Two twist joints of a survey arm must stop at 152 degrees either way from centre, and a fixed stop on the reducer's flange does it at both ends and marks the joint's zero; four are needed a year, and any one must fit any reducer. With the joint's axis and the flange's top as datum, and the stop's middle at 0 degrees, the flange is 84 mm across round a 64 mm body, has two of its M3 screws at ±15 degrees and two 3.06 mm holes at ±5 degrees, all at 37 mm radius. The turning link's tooth is 6 mm wide, spans 32.5 to 40.5 mm radius and hangs to 5 mm above the flange from a face 13 mm up; it strikes with 85 N m, motor and weight together.

At 36.5 mm radius, 85 N m is 2.3 kN, and the stop must not creep, since it is the zero mark. Screw friction alone isn't a safe key. Two hardened 3 mm dowels go from the lug into the flange's holes, and either one alone would see 2,330 / 7.07 = 330 MPa.

The lug is milled from tempered 42CrMo4 as a ring segment, 32.5 to 41 mm in radius, which keeps it off the body and within the flange. It is 9 mm high: the tooth meets it over 4 mm, giving 73 MPa on 32 mm², and the 3 mm screw heads still pass 1 mm under the link.

The flanks are set 3 mm inside rays at ±28 degrees, half the tooth's width, so they lie flat on it at both stops. The dowel holes are reamed in one set-up within 0.02 mm, so lugs interchange. The lug is blackened against rust.

The model, in FreeCAD:

```python
"""Stop lug 17."""

import math
import FreeCAD as App
import Part
from FreeCAD import Vector

PRESS, DOWEL_OVERSIZE = 0.02, 0.01  # dowels are m6
CLEARANCE = {2: 2.4, 2.5: 2.9, 3: 3.4, 4: 4.5, 5: 5.5, 6: 6.6}  # ISO 273 medium

# reducer
flange, pcd, screws, thread = 7, 74, 12, 3
half_pitch = 180 / screws
OVERRUN = 2

# lug
turn, tooth, near, top, dowel = 150, 6, 32.5, 9, 5
outer = pcd / 2 + 4


def polar(radius, angle, z=0):
    return Vector(radius * math.cos(math.radians(angle)), radius * math.sin(math.radians(angle)), z)


def press_hole(dowel):
    """The size of the undersize reamer for a dowel that only its press fit holds."""
    return round(dowel + DOWEL_OVERSIZE - PRESS, 3)


def flank(radius):
    """Angle at which a flank, half a tooth inside its ray, meets a circle."""
    return 180 - turn - OVERRUN - math.degrees(math.asin(tooth / 2 / radius))


a, b = polar(near, -flank(near)), polar(outer, -flank(outer))
c, d = polar(outer, flank(outer)), polar(near, flank(near))
profile = Part.Wire([
    Part.LineSegment(a, b).toShape(),
    Part.Arc(b, Vector(outer, 0, 0), c).toShape(),
    Part.LineSegment(c, d).toShape(),
    Part.Arc(d, Vector(near, 0, 0), a).toShape(),
])
piece = Part.Face(profile).extrude(Vector(0, 0, top))

for side in (1, -1):
    screw_hole = Part.makeCylinder(CLEARANCE[thread] / 2, flange + top, polar(pcd / 2, side * half_pitch, -flange))
    dowel_hole = Part.makeCylinder(press_hole(thread) / 2, top, polar(pcd / 2, side * dowel))
    piece = piece.cut(screw_hole).cut(dowel_hole)

result = piece
Part.show(result)
```
